- Carries one drive wheel's gearmotor on the hinged, sprung cradle of an indoor robot. One design should serve left and right.
- Datum: wheel axis, on the gearbox's mounting face.
- Gearbox: pilot 32 mm across and 3 mm long; four M5 threads on a 47 mm circle, at 45° to the horizontal. The wheel's hub begins 9 mm outside the mounting face.
- Hinge: 121 mm ahead and 34 mm below. A flanged bronze bush, 12 mm outside with a 6 mm barrel, is pressed in here.
- Cross bar: its end butts on the inner face, centred 62 mm ahead and 22 mm below. It has an M6 thread in the middle and two 5 mm dowels 28 mm apart, on a level line.
- Load: 132 N upward, 34 mm outside the mounting face; 7.6 N m peak drive torque.
- Stay less than 50 mm below the axis.
- Indoor use; 600 a year.

The arm has to keep axle, hinge and cross bar true to each other, inside the 9 mm between gearbox and hub. An 8 mm aluminium plate fits, takes the bush's 6 mm barrel and leaves 1 mm to the hub.

The outline is laser-cut as a drop: 32 mm radius round the gearbox, 11 mm round the hinge. That leaves 5 mm of metal round the bush. Laser edges are too rough for fits, so the pilot, bush and dowel seats are bored and reamed in one set-up. The screw holes only need clearance.

At the bar, 132 N × 62 mm = 8.2 N m, and the drive torque can add 7.6 N m. About 36 mm of width is left beside the screw hole, which gives some 9 MPa. The wheel's offset adds about 5 MPa of shear by twisting the plate. Fits and screws set the thickness, not strength.

The seats go right through and are chamfered 0.5 mm on both faces. The bush and gearbox can enter from either face, so one arm serves both sides.

CAD program (OpenSCAD, mm):

```openscad
// Swing arm, laid flat: from the wheel axis, x runs to the robot's rear and y up; z runs along the axle. The same arm serves both sides.

$fn = 96;
eps = 0.01;

SIDES = [1, -1];  // both ways from a middle
CLEAR_M5 = 5.5;  // clearance holes
CLEAR_M6 = 6.6;
LEAD_IN = 0.5;
WHEEL_R = 70;
ARM_T = 8;
ARM_HUB_R = 32;
ARM_BOSS_R = 11;
PILOT_D = 32;
FLANGE_PCD = 47;
PIVOT_Y = -121;
PIVOT_Z = 36;
BUSH_D = 12;
BAR_Y = -62;
BAR_Z = 48;
DOWEL_D = 5;
DOWEL_PITCH = 28;

ARM_PIVOT = [PIVOT_Y, PIVOT_Z - WHEEL_R];
ARM_BAR = [BAR_Y, BAR_Z - WHEEL_R];

// A through hole in the arm.
module drill(d) {
    translate([0, 0, -eps])
        cylinder(d = d, h = ARM_T + 2 * eps);
}

// A through hole with a lead-in chamfer at both faces.
module seat(d) {
    r = d / 2;
    rotate_extrude()
        polygon([
            [0, -eps],
            [r + LEAD_IN + eps, -eps],
            [r, LEAD_IN],
            [r, ARM_T - LEAD_IN],
            [r + LEAD_IN + eps, ARM_T + eps],
            [0, ARM_T + eps]
        ]);
}

module arm_plan() {
    hull() {
        circle(r = ARM_HUB_R);
        translate(ARM_PIVOT) circle(r = ARM_BOSS_R);
    }
}

module arm() {
    difference() {
        linear_extrude(height = ARM_T) arm_plan();

        seat(PILOT_D);
        translate(ARM_PIVOT) seat(BUSH_D);
        translate(ARM_BAR)
            for (i = SIDES)
                translate([i * DOWEL_PITCH / 2, 0]) seat(DOWEL_D + 0.02);

        for (a = [45 : 90 : 315])
            rotate([0, 0, a]) translate([FLANGE_PCD / 2, 0]) drill(CLEAR_M5);
        translate(ARM_BAR) drill(CLEAR_M6);
    }
}

arm();
```
